In a drone's nose, a radio giving off up to 8 W is cooled by a fan duct. This part closes the duct from below, carries the radio under it and a finned heat sink with two fans on it, about 0.1 kg in all, and passes the heat between them.

Datum: the aircraft's middle line, x across; y forward from its centre.

- Radio, sink and fans share M3 screws at (±36.5, 48) and (±36.5, 72). The radio's contact with the sink is 80 × 40 mm.
- Four hanging posts end in M2 studs, 4 mm long, at (±31.5, 35) and (±31.5, 93).
- The duct's wall lands on 3.2 mm wide foam through (±48.5, 38), (±48.5, 91) and (±15, 115); the front is open to a grille at y = 112.7. A ledge on the grille, 33 mm wide and 3 mm deep, is glued under this part's front edge.
- Fan leads pass at (±16, 101) in grommets for 6 mm holes and 1.5 to 2 mm panels.
- Bosses 8 mm across stand at (±55, 55) and (±43.5, 102.5).
- Behind the duct a circuit board, its underside level with this part's top, spans x = ±25 and reaches forward to y = 36.
- Wet air. 600 a year.

Heat decides the material. Through 1.5 mm of aluminium, 8 W over 80 × 40 mm costs 0.02 K; through the same thickness of plastic it would cost about 19 K. The part is flat, so it is laser-cut from 6061 sheet, which bears wet air without a coating.

1.5 mm is the thinnest panel the grommets hold on. It also leaves 2.5 mm of each M2 stud for a nut.

The outline follows the foam: 99 mm wide, with slanted front corners that pass the bosses by a little over 1 mm. The front edge is straight and stops 0.1 mm short of the grille. The rear posts stand behind the duct's wall, so two ears reach back to them. Between the ears the plate ends at the foam's edge, 1.5 mm short of the circuit board; the ears pass the board by 2 mm.

The holes are plain: 2.4 mm for the studs, 3.4 mm for the M3 screws and 6 mm for the grommets.

The part in OpenSCAD (millimetres):

```openscad
// Duct floor. Here y points to the tail, so the brief's forward distances are negative; z = 0 is the underside.

$fn = 96;

M2_HOLE = 2.4;
M3_HOLE = 3.4;
GROMMET_D = 6;
DUCT_FLOOR = both([[27, -37.5, 1], [27, -31.5, 2], [49.5, -31.5, 3], [49.5, -91.5, 3], [21, -112.6, 2]]);
DUCT_FLOOR_T = 1.5;
DUCT_POSTS = both([[31.5, -35], [31.5, -93]]);
FAN_X = 24.5;
FAN_Y = -60;
FAN_P = 24;
FAN_SCREWS = four(FAN_X + FAN_P / 2, FAN_P / 2);
FAN_LEADS = both([[16, -101]]);

// The points and their mirror images in x; a half outline becomes a whole one.
function both(points) = concat(points, [
    for (i = [len(points) - 1 : -1 : 0])
        [for (j = [0 : len(points[i]) - 1]) j == 0 ? -points[i][j] : points[i][j]]
]);

// The corners of a centred rectangle.
function four(x, y) = both([[x, y], [x, -y]]);

function unit(v) = v / norm(v);

// The arc of radius r that rounds corner p between its neighbours a and b.
function rounded(a, p, b, r) =
    let (
        u = unit(a - p),
        v = unit(b - p),
        half = acos(u * v) / 2,
        centre = p + unit(u + v) * r / sin(half),
        start = p + u * r / tan(half) - centre,
        from = atan2(start[1], start[0]),
        turn = (180 - 2 * half) * sign(u[1] * v[0] - u[0] * v[1]),
        steps = ceil($fn * abs(turn) / 360)
    )
    [for (i = [0 : steps])
        centre + r * [cos(from + turn * i / steps), sin(from + turn * i / steps)]];

// A polygon with these corners (x, y, radius), each rounded by its radius.
module outline(points) {
    n = len(points);
    xy = [for (p = points) [p[0], p[1]]];
    polygon([
        for (k = [0 : n - 1])
            each rounded(xy[(k + n - 1) % n], xy[k], xy[(k + 1) % n], points[k][2])
    ]);
}

module holes(places, d) {
    for (p = places)
        translate(p) circle(d = d);
}

linear_extrude(DUCT_FLOOR_T)
    difference() {
        outline(DUCT_FLOOR);
        holes(DUCT_POSTS, M2_HOLE);
        translate([0, FAN_Y]) holes(FAN_SCREWS, M3_HOLE);
        holes(FAN_LEADS, GROMMET_D);
    }
```
